- Four posts join an instrument's motor plate to its deck and guide a lift between them. 6,000 a year.
- Datum: the motor plate's top face; heights in mm.
- Motor plate: 6 thick, with a 9 mm hole. An M6 stud comes up through it to height 8.
- Deck: 6 thick, underside at 138, with a 9 mm hole. An M6 screw comes down through it to height 131.
- The holes in both plates must line up, since they align the optics with the samples.
- Lift: a bronze bush, 12 mm bore and 16 long, rests on the motor plate and rises 19. The post must stop it there.
- The lift's motor is rated at 200 N in all.
- The aluminium lift plate runs up to 27 K warmer than the posts, which stand 234 apart across the diagonal. It must not jam.
- Condensate and ethanol vapour may reach the posts.

**A turned post is spacer, guide and stop in one.** Its length of 138 mm between faces sets the deck's height.

- **Slide:** the lowest 35 mm, the bush's 16 plus 19 of travel, is 11.85 mm in diameter. The 0.15 mm of play covers the lift plate's growth of 234 × 0.000023 × 27 = 0.145 mm.
- **Stop:** above the slide the post is 16 mm thick, and the shoulder ends the lift. If one post met the bush first and took all 200 N, the pressure would be 200 / 88 mm² = 2.3 MPa.
- **Spigots:** 8.97 mm in diameter, they centre both plates. They are 5 mm long in 6 mm plates, so the faces clamp before a spigot can touch the other side.
- **Ends:** M6 threads, 15 mm deep. A 4 mm cross hole takes a bar that holds or turns the post during assembly.

Stainless steel 303 turns well and needs no coating, which would alter the fits. Slide and lower spigot lie at the same end, so one chucking finishes both.

The model, in CadQuery:

```python
"""Post."""

import cadquery as cq

PLATE_T = 6
LIFT = 19
MOTOR_Z = 53
DECK_Z = 197
POST_D = 16
SLIDE_D = 12
POST_CHAMFER = 0.4
POST_THREAD = 15
TOMMY_D = 4
SLIDE_PLAY = 0.15  # lets the lift plate run 27 K warmer than the posts
SPIGOT_D, SPIGOT_L, FIT = 9, 5, 0.03  # FIT: a spigot's play
BUSH_L = 16
POST_L = DECK_Z - MOTOR_Z - PLATE_T
SLIDE_L = BUSH_L + LIFT
THREAD_PITCH = {2.5: 0.45, 3: 0.5, 4: 0.7, 5: 0.8, 6: 1, 8: 1}


def rod(d, length, z):
    return cq.Workplane("XY", origin=(0, 0, z)).circle(d / 2).extrude(length)


def tapped(body, d, depth, end):
    """Blind thread, entered from the end face."""
    body = body.faces(end).workplane().hole(d, depth)
    return body.faces(end).workplane().hole(d - THREAD_PITCH[d], depth + 3 * THREAD_PITCH[d])


post = (
    rod(SLIDE_D - SLIDE_PLAY, SLIDE_L, 0)
    .union(rod(POST_D, POST_L - SLIDE_L, SLIDE_L))  # its shoulder is the lift's upper stop
    .union(rod(SPIGOT_D - FIT, POST_L + 2 * SPIGOT_L, -SPIGOT_L))
    .faces("<Z or >Z")
    .edges()
    .chamfer(POST_CHAMFER)
)
post = tapped(post, 6, POST_THREAD, "<Z")
post = tapped(post, 6, POST_THREAD, ">Z")
post = post.cut(
    cq.Workplane("XZ", origin=(0, 0, POST_L / 2))
    .circle(TOMMY_D / 2)
    .extrude(POST_D / 2, both=True)
)

result = post
```
